Please design the straight beam that carries one linear axis of a bench gantry. Datum: middle of the underside at one end, x across, z up.

Two 12 mm wide guide rails lie at z = 20, x = ±25, from 2 to 458 mm along. Their inner flanks, at x = ±19, are also the lines from which the screw's bearings are located. The rails' M3 screws start at 18 mm and repeat every 25 mm, 18 a rail. A bearing housing has M4 screws at x = ±25, 465.5 and 477.5 mm along.

An 80 mm wide plate closes each end, 500 mm apart, with M6 screws at x = ±10 and ±30, z = 10. Standard slot-6 nuts must fit anywhere along the underside at x = ±20 and along both sides at z = 10.

A guide block 45 mm long can pull its rail upward with 1.1 kN. Use is indoors and dry. We need 900 a year.

Nearly everything asked for runs the full length, so this is an extrusion in 6063-T6, 80 x 20 mm, sawn to 500 mm. The section brings the side and bottom slots, the voids that lighten it, and four 5 mm cores that need only an M6 thread, 16 mm deep, at each end.

An extruded face is not true enough for the rails. The section therefore has 0.3 mm of stock on the rail seats and on a low rib inside each rail. Milling leaves seats at 20 mm and shoulders 1.2 mm high at x = ±19. Rails and bearings then share one pair of machined lines.

Under each rail runs a slot with a 5 mm mouth and an 8.6 x 4.5 mm room for a threaded steel strip, so the small screws don't pull on aluminium threads. Its lips are 1.4 mm thick. Over the block's length they see 1100 / (2 x 1.4 x 45) = 9 MPa in shear.

The part in CadQuery (millimetres):

```python
"""Long base."""

import cadquery as cq

WIDTH = 80
LONG_STROKE = 400
LONG_BASE = LONG_STROKE + 100
PITCH = {3: 0.5, 4: 0.7, 5: 0.8, 6: 1}
BASE_H, BASE_R, BASE_FILLET = 20, 1.5, 0.4
CORE_XS, CORE_Z, CORE_THREAD = (-30, -10, 10, 30), BASE_H / 2, 16  # M6 screw ports
TROUGH_TOP, TROUGH_FLOOR, TROUGH_DEPTH = 34, 22, 3
RIB_H, SEAT_STOCK = 1.2, 0.3  # a rib runs inside each rail; its shoulder and the rail's seat are milled, and are the module's datum
LIP, SLOT_OPEN, SLOT_W, SLOT_H = 1.6, 6.2, 10.6, 3.6  # slot 6 of the 20 series of aluminium profiles
BOTTOM_SLOT_X = 20
STRIP_LIP, STRIP_OPEN, STRIP_ROOM_W, STRIP_ROOM_H = 1.4, 5, 8.6, 4.5  # slots under the rails
MIDDLE_VOID = [(5.5, 15), (5.5, 5.5), (12.7, 5.5), (12.7, 2)]  # its right half
INNER_VOID = [(14.5, 7.2), (25.5, 7.2), (25.5, 12.1), (18.7, 12.1), (18.7, 18), (14.5, 16.2)]
OUTER_VOID = [(27.3, 2), (32.8, 2), (32.8, 5.5), (27.3, 5.5)]
VOID_R = 1
RAIL_X = 25
RAIL_W = 12
SHOULDER_X = RAIL_X - RAIL_W / 2
PLATE_SCREWS = [(x, CORE_Z) for x in CORE_XS]

length = LONG_BASE


def bar(wide, high, z=0):
    """A bar along the base, standing on z."""
    return cq.Workplane("XZ", origin=(0, 0, z + high / 2)).rect(wide, high).extrude(-length)


def prism(points):
    return cq.Workplane("XZ").polyline(points).close().extrude(-length)


def slot(lip, opening, wide, high):
    """The room of a slot that opens downwards at z = 0."""
    room = bar(wide, high, lip).edges("|Y").fillet(BASE_FILLET / 2)
    return bar(opening, 2 * lip, -lip).union(room)


def base_profile():
    """As extruded, with stock on the rail seats and shoulders."""
    body = bar(WIDTH, BASE_H + SEAT_STOCK).edges("|Y").fillet(BASE_R)
    body = body.union(bar(2 * (SHOULDER_X + SEAT_STOCK), BASE_H + RIB_H))
    half = [(TROUGH_FLOOR / 2, BASE_H - TROUGH_DEPTH), (TROUGH_TOP / 2, BASE_H), (TROUGH_TOP / 2, BASE_H + RIB_H)]
    body = body.cut(prism(half + [(-x, z) for x, z in reversed(half)]))

    side_slot = slot(LIP, SLOT_OPEN, SLOT_W, SLOT_H)
    strip_slot = slot(STRIP_LIP, STRIP_OPEN, STRIP_ROOM_W, STRIP_ROOM_H).rotate((0, 0, 0), (0, 1, 0), 180)
    for side in (-1, 1):
        under = side_slot.translate((side * BOTTOM_SLOT_X, 0, 0))
        beside = side_slot.rotate((0, 0, 0), (0, 1, 0), -side * 90).translate((side * WIDTH / 2, 0, BASE_H / 2))
        above = strip_slot.translate((side * RAIL_X, 0, BASE_H))
        body = body.cut(under).cut(beside).cut(above)

    body = body.cut(cq.Workplane("XZ").pushPoints(PLATE_SCREWS).circle((6 - PITCH[6]) / 2).extrude(-length))

    voids = [[(-x, z) for x, z in MIDDLE_VOID] + MIDDLE_VOID[::-1]]
    for void in (INNER_VOID, OUTER_VOID):
        voids += [void, [(-x, z) for x, z in reversed(void)]]
    for void in voids:
        body = body.cut(prism(void).edges("|Y").fillet(VOID_R))
    return body


profile = base_profile()
for side in (-1, 1):  # rail seats and shoulders
    profile = profile.cut(
        cq.Workplane("XY")
        .box(WIDTH, length, RIB_H, centered=(True, False, False))
        .translate((side * (SHOULDER_X + WIDTH / 2), 0, BASE_H))
    )
for y, depth in ((0, -CORE_THREAD), (length, CORE_THREAD)):
    profile = profile.cut(
        cq.Workplane("XZ", origin=(0, y, 0)).pushPoints(PLATE_SCREWS).circle(6 / 2).extrude(depth)  # M6
    )

result = profile
```
